We need the body of a fanless servo motor. It joins two end brackets, holds the stator and helps to shed 66 W. Stations are mm behind the mounting face; x is right and y up from the shaft axis, seen from the rear.

- Brackets: faces at 14 and 126; spigots 115.96 across, 8 long, with O-rings.
- Stator: 115 (+0/−0.02) across, at 42 to 82, entering from the rear. It reacts 8.92 N·m and must stay gripped at 90 °C. An M4 screw on top at 50 locks it.
- Four M6 bolts between the brackets: (58, 34.3) and its quarter turns.
- M8 screw heads, 13 across: (±51.3, ±51.3).
- Connector pedestal on top, centred at 108: M3 screws on a 24.6 square, each inside a bare 5.2 foot that sinks 1 mm and earths the pedestal; leads in a grommet for an 8 mm hole.
- M4 earth screw on top at 93.5.

Stay inside 130 square. Coolant splashes it. 20,000 a year.

The section is the same all along and wants cooling ribs, so I extrude it in 6063-T6, saw it to 112 mm and bore it from both ends. Fifteen ribs on each side run lengthwise. The 6.8 mm channels for the M6 bolts come from the extrusion die, which saves four deep drillings; the ribs are shallow there to leave metal outside the bolt. The corners are cut back and clear the M8 heads by 3.4 mm.

The stator seat is bored to 114.82 and shrunk on. Of the 0.18 mm interference, tolerances take 0.04 and heating to 90 °C takes 0.09, so 0.05 mm of grip is left. The stack passes through a 116 mm bore behind the seat and stops on a shoulder at station 42, where the bore is 113. Both bracket seats are also 116.

On top, 5.5 mm seats take the pedestal's feet. The earth screw gets a flat 0.3 mm deep. The seats and the flat are left bare when the outside is painted, because the pedestal is earthed through its feet.

The part in build123d (millimetres):

```python
"""Frame."""

from math import cos, radians, sin, sqrt, tan
from build123d import *

LEAD_IN = 0.5
FRAME_FRONT, FRAME_REAR = 14, 126
FRAME_HALF = 64.5
ARM_HALF = 40  # the section is a cross, its corners cut back for the mounting screws
RECESS = 48.5
RIBS = (0, 5, 10, 15, 21, 27, 33)
RIB_TIP, RIB_ROOT = 1.6, 2.2
EDGE_RIB = 2.2
RIB_FLOOR_R, RIB_DEPTH, RIB_DEPTH_AT_BOLT = 61.3, 10, 1.6
FLUTE_PITCH, FLUTE_DEPTH = 1, 0.3
TOP_GROOVE, TOP_GROOVE_DEPTH = (21.5, 24.5), 1.5
TOP_FLUTES = 10
FRAME_BORE = 113  # as extruded
SPIGOT_D = 116
SPIGOT_H = 8
TIE_BOLT_AT, TIE_HOLE, TIE_CHANNEL = (58, 34.3), 6.6, 6.8
LEAD_HOLE = 8
EARTH_AT = 93.5
EARTH_FLAT_W, EARTH_FLAT, EARTH_FLAT_DEPTH = 12, (94.5, 97), 0.3  # bare metal under the lug
STATOR_SCREW_AT = 50  # under the rating plate
POWER_AT = 108
FOOT_SEAT_D = 5.5
FOOT_SINK = 1
POWER = dict(square=32.5, pitch=24.6, barrel=25.4, height=16.6, tail=20, lead=1.27, gasket=33.6)  # MIL-DTL-5015 MS3102 16S-8P, 1-20 UNEF
STATOR_D = 115
STATOR_SHRINK = 0.18
SHEET_T, SHEETS = 0.5, 80
STACK = SHEET_T * SHEETS
STACK_FRONT = 42
STACK_REAR = STACK_FRONT + STACK


def turned(point, angle):
    """A point (x, y, and perhaps a corner radius) turned about the origin."""
    c, s = cos(radians(angle)), sin(radians(angle))
    return (point[0] * c - point[1] * s, point[0] * s + point[1] * c, *point[2:])


def around(points, count, start=0):
    return [turned(p, start + 360 * k / count) for k in range(count) for p in points]


def square_of(pitch):
    return around([(pitch / 2, pitch / 2)], 4)


def blend(before, corner, after):
    """Where the radius of a corner starts, its middle, and where it ends."""
    at = Vector(*corner[:2])
    if len(corner) < 3 or not corner[2]:
        return [at]
    u, v = (Vector(*before[:2]) - at).normalized(), (Vector(*after[:2]) - at).normalized()
    half = radians(u.get_angle(v)) / 2
    reach = corner[2] / tan(half)
    return [at + u * reach, at + (u + v).normalized() * corner[2] * (1 / sin(half) - 1), at + v * reach]


def outline(points, plane=Plane.XY):
    """A sketch from corners (x, y) or (x, y, radius)."""
    corners = [blend(points[k - 1], p, points[(k + 1) % len(points)]) for k, p in enumerate(points)]
    edges = []
    for corner, following in zip(corners, corners[1:] + corners[:1]):
        if len(corner) == 3:
            edges.append(Edge.make_three_point_arc(*corner))
        if (following[0] - corner[-1]).length > 1e-6:
            edges.append(Edge.make_line(corner[-1], following[0]))
    face = Face(Wire(edges))
    return plane * Sketch([face if face.normal_at().Z > 0 else -face])


def section(points):
    """Half of a round piece, from corners (r, z), ready to revolve about z."""
    return outline(points, Plane.XZ)


def level(z):
    return Plane.XY.offset(z)


def rounds(places, d, z):
    with BuildSketch(level(z)) as sketch:
        with Locations(*places):
            Circle(d / 2)
    return sketch.sketch


def pin(d, start, end, taper=0.0):
    """A round that narrows from d at z = start toward z = end."""
    small = d / 2 - abs(end - start) * tan(radians(taper))
    with BuildPart() as part:
        revolve(section([(0, start), (d / 2, start), (small, end), (0, end)]), Axis.Z)
    return part.part


TIE_BOLTS = around([TIE_BOLT_AT], 4)
POWER_SCREWS = square_of(POWER["pitch"])


def flutes(start, end, count):
    """Fine vee grooves, centred on the face from start to end; the metal lies to its left."""
    a, b = Vector(*start), Vector(*end)
    along = (b - a).normalized()
    inward = Vector(-along.Y, along.X) * FLUTE_DEPTH
    first = (a + b) / 2 - along * FLUTE_PITCH * count / 2
    points = [first + along * FLUTE_PITCH * k / 2 + inward * (k % 2) for k in range(2 * count + 1)]
    return [(p.X, p.Y) for p in points]


def rib_gaps():
    """The fourteen gaps between the ribs of the right side, going up; they are shallow where the tie bolt runs."""
    ribs = sorted({*RIBS, *(-y for y in RIBS)})
    edge = ARM_HALF - EDGE_RIB + RIB_TIP / 2
    points = []
    for low, high in zip([-edge] + ribs, ribs + [edge]):
        middle = (low + high) / 2
        floor = max(sqrt(RIB_FLOOR_R ** 2 - max(abs(middle) - 1, 0) ** 2), FRAME_HALF - RIB_DEPTH)
        if abs(middle - TIE_BOLT_AT[1]) < TIE_HOLE:
            floor = FRAME_HALF - RIB_DEPTH_AT_BOLT
        wall = [(FRAME_HALF, RIB_TIP / 2 - 0.4), (FRAME_HALF - 0.4, RIB_TIP / 2), (floor + 0.6, RIB_ROOT / 2), (floor, RIB_ROOT / 2 + 0.6)]
        points += [(x, low + y) for x, y in wall] + [(x, high - y) for x, y in reversed(wall)]
    return points


def frame_outline():
    """The extruded section. The underside repeats the top"""
    face, arm, (inner, outer) = FRAME_HALF, ARM_HALF, TOP_GROOVE
    corner = ([(face - 0.4, arm)] + flutes((face - 0.4, arm), (RECESS, arm), 14) + [(RECESS, arm)]
              + flutes((RECESS, arm), (arm, RECESS), 11) + [(arm, RECESS)]
              + flutes((arm, RECESS), (arm, face - 0.4), 14) + [(arm, face - 0.4), (arm - 0.4, face)]
              + flutes((outer + TOP_FLUTES * FLUTE_PITCH + 1, face), (outer, face), TOP_FLUTES)
              + [(outer, face), (outer - 0.3, face - TOP_GROOVE_DEPTH), (inner + 0.3, face - TOP_GROOVE_DEPTH), (inner, face)])
    half = rib_gaps() + [(face, arm - 0.4)] + corner + [(-x, y) for x, y in reversed(corner)] + [(-face, arm - 0.4)]
    return half + [(-x, -y) for x, y in half]


FRAME_SEAT_END = FRAME_FRONT + SPIGOT_H + 1
STATOR_SEAT_END = STACK_REAR + 2
FRAME_REAR_BORE = [(SPIGOT_D / 2 + LEAD_IN, FRAME_REAR), (SPIGOT_D / 2, FRAME_REAR - 1.2), (SPIGOT_D / 2, STATOR_SEAT_END + 2),
                   ((STATOR_D - STATOR_SHRINK) / 2, STATOR_SEAT_END), ((STATOR_D - STATOR_SHRINK) / 2, STACK_FRONT), (FRAME_BORE / 2, STACK_FRONT)]
FRAME_FRONT_BORE = [(SPIGOT_D / 2 + LEAD_IN, FRAME_FRONT), (SPIGOT_D / 2, FRAME_FRONT + 1.2), (SPIGOT_D / 2, FRAME_SEAT_END),
                    (FRAME_BORE / 2, FRAME_SEAT_END + 1.5)]
FRAME_TOP = Plane((0, FRAME_HALF, 0), x_dir=(1, 0, 0), z_dir=(0, 1, 0))  # its y points forward
FRAME_POWER_SCREWS = [(x, y - POWER_AT) for x, y in POWER_SCREWS]
FRAME_M4 = [(0, -EARTH_AT), (0, -STATOR_SCREW_AT)]

with BuildPart() as frame:
    extrude(outline(frame_outline(), level(FRAME_FRONT)), FRAME_REAR - FRAME_FRONT)
    extrude(rounds(TIE_BOLTS, TIE_CHANNEL, FRAME_FRONT), FRAME_REAR - FRAME_FRONT, mode=Mode.SUBTRACT)
    revolve(section([(0, FRAME_REAR), *FRAME_REAR_BORE, *reversed(FRAME_FRONT_BORE), (0, FRAME_FRONT)]), Axis.Z, mode=Mode.SUBTRACT)
    with BuildSketch(FRAME_TOP):
        with Locations((0, -POWER_AT)):
            Circle(LEAD_HOLE / 2)
        with Locations(*FRAME_POWER_SCREWS):
            Circle(3 / 2)
        with Locations(*FRAME_M4):
            Circle(4 / 2)
    extrude(amount=-12, mode=Mode.SUBTRACT)
    with Locations(FRAME_TOP * Pos(0, -POWER_AT)):
        add(pin(LEAD_HOLE + 2 * LEAD_IN, 0, -1, 45), mode=Mode.SUBTRACT)
    with BuildSketch(FRAME_TOP):
        with Locations(*FRAME_POWER_SCREWS):
            Circle(FOOT_SEAT_D / 2)
    extrude(amount=-FOOT_SINK, mode=Mode.SUBTRACT)
    with BuildSketch(FRAME_TOP):
        SlotCenterPoint((0, -sum(EARTH_FLAT) / 2), (0, -EARTH_FLAT[0]), EARTH_FLAT_W)
    extrude(amount=-EARTH_FLAT_DEPTH, mode=Mode.SUBTRACT)

result = frame.part
```
